A drone's hydrogen cylinder is filled through a receptacle in its flank, and this line joins the receptacle to the cylinder's regulator. One per aircraft, 60 a year.

Both ends are compression unions for 6 mm tube, on one straight axis. Measured along it from the cylinder's centre line, the regulator's union has its mouth at 38 mm and its bottom at 26. The receptacle's union has its mouth at 214 and its bottom at 226.

The line holds 300 bar of hydrogen whenever the cylinder is full. The receptacle has its own bracket, so nozzle and hose put no load on the line. Rain can reach it near the skin.

The unions fix the 6 mm outside and the straight run, which leaves material, wall and end condition. I take seamless 316 stainless tube, because it resists hydrogen and rain and ferrules grip it well.

The wall is 1 mm. At 30 MPa the greatest hoop stress is 30 x (3² + 2²) / (3² - 2²) = 78 MPa, well under the steel's yield of about 200. A 0.5 mm wall would see 166 MPa and leave little for the ferrule's bite.

The length is 226 - 26 = 200 mm, so each end reaches the bottom of its union. The tube is sawn square and deburred, with no bend, thread or weld that could leak.

CAD program (FreeCAD, mm):

```python
"""Fill pipe. z runs along it toward the receptacle, from its end in the regulator's union, 26 mm out from the cylinder's centre line."""

import math
import FreeCAD as App
import Part
from FreeCAD import Vector

BODY = [(-750, 220, 0.36), (-600, 263, 0.215), (-400, 294, 0.1), (-200, 304, 0.008), (0, 298, -0.065), (200, 278, -0.13),
        (450, 237, -0.203), (700, 176, -0.288), (900, 110, -0.375), (1070, 38, -0.47)]


def sin(degrees):
    return math.sin(math.radians(degrees))


def cos(degrees):
    return math.cos(math.radians(degrees))


def solve(miss, low, high):
    """Where miss changes its sign between low and high."""
    rising = miss(high) > miss(low)
    for _ in range(40):
        middle = (low + high) / 2
        low, high = (low, middle) if (miss(middle) > 0) == rising else (middle, high)
    return middle


def meridian(y):
    """Radius and slope of the fuselage at a station."""
    k = max(0, min(len(BODY) - 2, sum(row[0] <= y for row in BODY) - 1))
    (y0, r0, m0), (y1, r1, m1) = BODY[k:k + 2]
    step, d = y1 - y0, y - y0
    a = (3 * (r1 - r0) / step - 2 * m0 - m1) / step
    b = (m0 + m1 - 2 * (r1 - r0) / step) / step ** 2
    return r0 + d * (m0 + d * (a + d * b)), m0 + d * (2 * a + 3 * d * b)


def radius(y, depth=0.0):
    """Radius of the surface that lies this deep under the outside."""
    r, slope = meridian(y)
    return r - depth * math.hypot(1, slope)


def tube(size, length):
    """A tube from z = 0."""
    outside = Part.makeCylinder(size[0] / 2, length)
    inside = Part.makeCylinder(size[0] / 2 - size[1], length)
    return outside.cut(inside)


TANK_LENGTH = 750
TANK_Y = -590
TANK_DROP = 55
NECK = (40, 14)
PORT_Z, PORT_DROOP, PORT_R, PORT_DEPTH = 22, 30, 38, 12  # from the neck, under the level, out from the axis, and the unions' depth
PORT_Y = TANK_Y + TANK_LENGTH + NECK[1] + PORT_Z
PIPE_REACH = solve(lambda r: math.hypot(r * cos(PORT_DROOP), TANK_DROP + r * sin(PORT_DROOP)) - radius(PORT_Y), 100, 400)  # to the skin
FILL_PIPE = (6, 1)
FILL_PORT = (16, 29, 14)
FILL_SHANK = (12, 18)
FILL_SEAT = round(PIPE_REACH + FILL_PORT[2] - FILL_PORT[1])
FILL_LENGTH = round(FILL_SEAT - FILL_SHANK[1] + PORT_DEPTH - PORT_R + PORT_DEPTH)

result = tube(FILL_PIPE, FILL_LENGTH)
Part.show(result)
```
